Sewn to the back of a glove, it holds a hub that comes off for washing. Datum: underside of the 3 mm foam pad between plate and hub, in the plate's middle; y toward the fingers, z up.

- Hub floor: z 3 to 4.6. Two slots, 14.4 mm wide and 4.9 long, start at y -22 and y 28. The hub drops on, then slides 2.5 mm toward +y.
- The hub's rear edge lies just ahead of y -48.9 at x -19.
- Pull on the hub: up to 80 N toward +y.
- Polyester webbing, 20 x 1 mm, sewn on below from the rear to y -15 at x 0.5, leads this pull to the wrist.
- One thumb releases the hub with at most 15 N and no tool; it must not slide off by itself.
- Worn on sweaty hands. 1,500 a year.

It needs stiff hooks and a springy latch in one piece, which PA6 gives as a single moulding.

Two lugs pass the slots, and their 2.5 mm lips reach over the floor as the hub slides forward. The pull presses the hub against their shanks. If one took all 80 N, its 2 mm shank would see 80 x 1.8 / 9.3 mm³ = 15 MPa. Each lug stands on a 20 x 10 x 2 mm plinth, which spreads its moment into the 1.5 mm plate. Windows under the lips let the mould form them without slides.

A tooth on a 16 mm wide tab rises 1.5 mm behind the hub's rear edge. The tab is 3 mm thick and ends beyond the hub, where a thumb can reach it. Release is estimated at 10 N, still to be tested.

Three rows of holes take the webbing's stitches, and a row along each side sews the plate to the glove.

The part in build123d (millimetres):

```python
"""Mount plate. The hub's floor slides forward under two lugs, which take the cords' pull, and the tooth on the tab rises behind it.
Each lug stands on a plinth, which leads its moment past the window into the plate. The wrist tie is sewn on under the rear end.
To wash the glove, a thumb presses the tab down, with an estimated 10 N; the hub slides back and lifts off."""

import math
from build123d import *

DRAFT, SHUT_OFF = 1, 3.5  # of walls, and of windows where a mould's halves shut on each other
FLOOR = 1.6
MOUNT_Y = 55  # the y values of lugs, tab, tooth, leaf and tie seams below count from so far behind the plate's middle
MOUNT_PLATE = (54, 70, 1.5)
MOUNT_WINDOW = (20, 28)
PAD = (58, 72, 3)
MOUNT_LUGS, LUG_W, LUG_SHANK, LUG_LIP, LIP_T, CATCH_PLAY = (33, 83), 14, 2, 2.5, 1.6, 0.15  # y of the faces that bear
PLINTHS = [y - MOUNT_Y + (LUG_SHANK - LUG_LIP) / 2 for y in MOUNT_LUGS]
PLINTH = (20, 10, 2)
PLINTH_R = 2
PLINTH_SLOPE = 10
TAB_X, TAB_W, TAB_END, TAB_R, TOOTH_Y, TOOTH_W, TOOTH_CATCH = -19, 16, -2, 7, 6.1, 6, 1.5  # the latch, behind the hub's rear edge
LEAF_T, LEAF_ROOT, LEAF_END = 3, 34, 44  # its leaf is so thick, and tapers into the plate between these
TIE_SEAMS = (23, 27, 38.5)
STITCH_D, STITCH_PITCH, MOUNT_SEAMS = 1, 4, 34
PALM = [  # y, x from and to, z from and to, fullness
    (-32, -30, 31, -47.6, -11.5, 2.4), (-19, -30, 31, -47.6, -11.5, 2.4), (-6, -30, 31, -47.6, -11.5, 2.4), (9, -30.1, 31, -47.5, -11.4, 2.4),
    (20, -33, 32, -46.4, -9, 2.6), (31, -38, 34, -44.2, -6, 2.9), (45, -42, 36, -41, -5.2, 3.1), (62, -46, 36.5, -38.5, -4.6, 3.2),
    (78, -48, 37, -37, -4.7, 3.2), (87, -47.5, 37, -34.5, -5.2, 3.1), (93, -44, 35, -29.5, -7.5, 2.9), (95.4, -36, 28, -20, -13, 2.6),
]


def rib(x, y, tip, root, draft=DRAFT):
    """A rib or blade on the z axis: x by y at its tip, growing toward its root."""
    grow = 2 * abs(root - tip) * math.tan(math.radians(draft))
    return Solid.make_loft([Wire.make_rect(x, y, Plane.XY.offset(tip)), Wire.make_rect(x + grow, y + grow, Plane.XY.offset(root))], True)


def prism(width, *side):
    """A body of one section, from its (y, z) corners, so wide about x = 0."""
    return Solid.extrude(Face(Wire.make_polygon([(-width / 2, y, z) for y, z in side])), (width, 0, 0))


def lug_windows():
    """The mould's way to the underside of the lugs' lips."""
    return [Pos(0, y - MOUNT_Y - LUG_LIP / 2 - 0.2) * rib(LUG_W - 0.25, LUG_LIP + 0.4, PAD[2] + FLOOR + CATCH_PLAY, -6, SHUT_OFF)
            & Pos(0, y - MOUNT_Y - LUG_LIP) * rib(2 * LUG_W, 2 * LUG_LIP, PAD[2] + FLOOR + CATCH_PLAY, -6, 0.6) for y in MOUNT_LUGS]


WRIST_X = (PALM[0][1] + PALM[0][2]) / 2

(width, length, thick), under = MOUNT_PLATE, PAD[2] + FLOOR + CATCH_PLAY
lug = prism(2 * LUG_W, (0, 0), (LUG_SHANK + 0.1, 0), (LUG_SHANK, under + LIP_T), (-LUG_LIP, under + LIP_T), (-LUG_LIP, under + 0.5),
            (0.8 - LUG_LIP, under), (0, under)) & rib(LUG_W - 0.7, 10, under + 2 * LIP_T, 0, SHUT_OFF)
with BuildSketch() as tab, Locations((TAB_X, TAB_END - MOUNT_Y)):
    RectangleRounded(TAB_W, MOUNT_Y, TAB_R, align=(Align.CENTER, Align.MIN))
with BuildPart() as plate:
    extrude(tab.sketch, LEAF_T)
    add(prism(2 * width, (-length, 0), (LEAF_END - MOUNT_Y, 0), (LEAF_ROOT - MOUNT_Y, LEAF_T - thick), (-length, LEAF_T - thick)),
        mode=Mode.INTERSECT)
    with BuildSketch():
        RectangleRounded(width, length, 8)
        add(tab.sketch)
        RectangleRounded(*MOUNT_WINDOW, 5, mode=Mode.SUBTRACT)
    extrude(amount=-thick)
    with Locations(*[(WRIST_X, y - MOUNT_Y) for y in TIE_SEAMS]), GridLocations(STITCH_PITCH, 0, 5, 1):
        Cylinder(STITCH_D / 2, 2 * LEAF_T, mode=Mode.SUBTRACT)
    with GridLocations(MOUNT_SEAMS, STITCH_PITCH, 2, 15):
        Cylinder(STITCH_D / 2, 2 * LEAF_T, mode=Mode.SUBTRACT)
    with BuildSketch(), Locations(*[(0, y) for y in PLINTHS]):
        RectangleRounded(*PLINTH[:2], PLINTH_R)
    extrude(amount=PLINTH[2], taper=PLINTH_SLOPE)
    with Locations(*[(0, y - MOUNT_Y) for y in MOUNT_LUGS]):
        add(lug)
    add(lug_windows(), mode=Mode.SUBTRACT)
    with Locations((TAB_X, TOOTH_Y - MOUNT_Y - thick / 2)):
        add(rib(TOOTH_W, thick, PAD[2] + TOOTH_CATCH, 0))

result = plate.part
```
